A 5 mm cable runs up through the hollow base joint of a robot, where the rotor spins at up to 2,400 rpm round it. We need the piece that shields the cable and also carries the output's angle back to an encoder behind the motor. It hangs in a flange with a Ø13 bore that turns with the output. Counting down from the flange's top face, a plain bush of Ø13 bore, fixed in the rotor, lies between 93.5 and 103.5 mm, and the encoder's hub, also Ø13, has its stop at 112 mm. The cable twists by 170° each way, and its crimped contacts are threaded through one at a time. Make 20 a year.

A thin tube meets both needs: it turns with the output and leaves the most room inside. The bore is 11.4 mm, over twice the cable's diameter, so the contacts pass and the cable can twist freely. The wall is about 0.8 mm.

The stem is turned to Ø12.91 and grows by 0.05 in hard anodising, which leaves play for the bond in the flange and for running in the bush. At 2,400 rpm the bush rubs at π × 13 mm × 40/s = 1.6 m/s, and that is what the hard coat is for.

A head of Ø17 × 2 sits on the flange and fixes the height, so the lower end meets the encoder hub's stop at 112 mm. The head's mouth has a 1.5 mm chamfer where the cable bends away. It is turned and drilled from 6061 bar.

The model, in CadQuery:

```python
"""Cable tube 25. Its z points up, and the flange's top face, on which the head sits, is at z = 25.5."""

import cadquery as cq

FIT = 0.04  # a pilot is this much under its H7 bore
COAT = 0.05  # hard anodising adds this much to a diameter
LARGE = dict(bearing=(20, 32, 7), wave=1.6, brake_l=14)
TUBE_13 = dict(d=13, bore=11.4)
TUBE_FLANGE = dict(h=4.5, head=2)  # lies under the output screws and bridges the input shaft; the tube's head sits on it
MOTOR_85 = dict(stack=13, winding=5.5)
MOTOR = dict(overhang=2, back=4.5, room=1)  # overhang: magnets beyond the stack; back: from the reducer to them
SIZE_25 = dict(depth=27.5, out_z=21)
HOUSING = dict(lip=0.8, floats=0.4)  # floats: the rear bearing's outer ring, behind its lip
ENCODER = dict(gap=0.7, web=4, between=0.8, seat=3.7)

# heights along a cartridge
rotor_z = -SIZE_25["depth"] - MOTOR["back"]
stack_z = rotor_z - MOTOR["overhang"]
stack_end = stack_z - MOTOR_85["stack"]
wall_z = stack_end - MOTOR_85["winding"] - MOTOR["room"]
bearing_z = wall_z - HOUSING["lip"] - HOUSING["floats"]
brake_z = bearing_z - LARGE["bearing"][2] - LARGE["wave"]
ring_z = brake_z - LARGE["brake_l"] - ENCODER["gap"]
tail_z = ring_z - ENCODER["web"]
hub_z = tail_z - ENCODER["between"]
tube_z = hub_z - ENCODER["seat"]
neck_z = SIZE_25["out_z"] + TUBE_FLANGE["h"]  # where the tube's head sits


def chamfered(corners):
    """A half section from corners (diameter, z) or (diameter, z, chamfer), as points (radius, z)."""
    points, out = [cq.Vector(c[0] / 2, c[1]) for c in corners], []
    for k, (p, corner) in enumerate(zip(points, corners)):
        ends = [p + (q - p).normalized() * corner[2] for q in (points[k - 1], points[(k + 1) % len(points)])] if len(corner) > 2 else [p]
        out += [(round(e.x, 4), round(e.y, 4)) for e in ends]
    return out


def tube_section(tube, neck):
    """Turns with the output: it shields the cable from the rotor and carries the output's encoder."""
    bore, stem = tube["bore"], tube["d"] - FIT - COAT
    head, top = tube["d"] + 2 * TUBE_FLANGE["head"], neck + TUBE_FLANGE["head"]
    return [(bore, tube_z, 0.3), (stem, tube_z, 0.2), (stem, neck), (head, neck, 0.3), (head, top), (bore, top, 1.5)]


section = tube_section(TUBE_13, neck_z)

result = cq.Workplane("XZ").polyline(chamfered(section)).close().revolve(360, (0, 0, 0), (0, 1, 0))
```
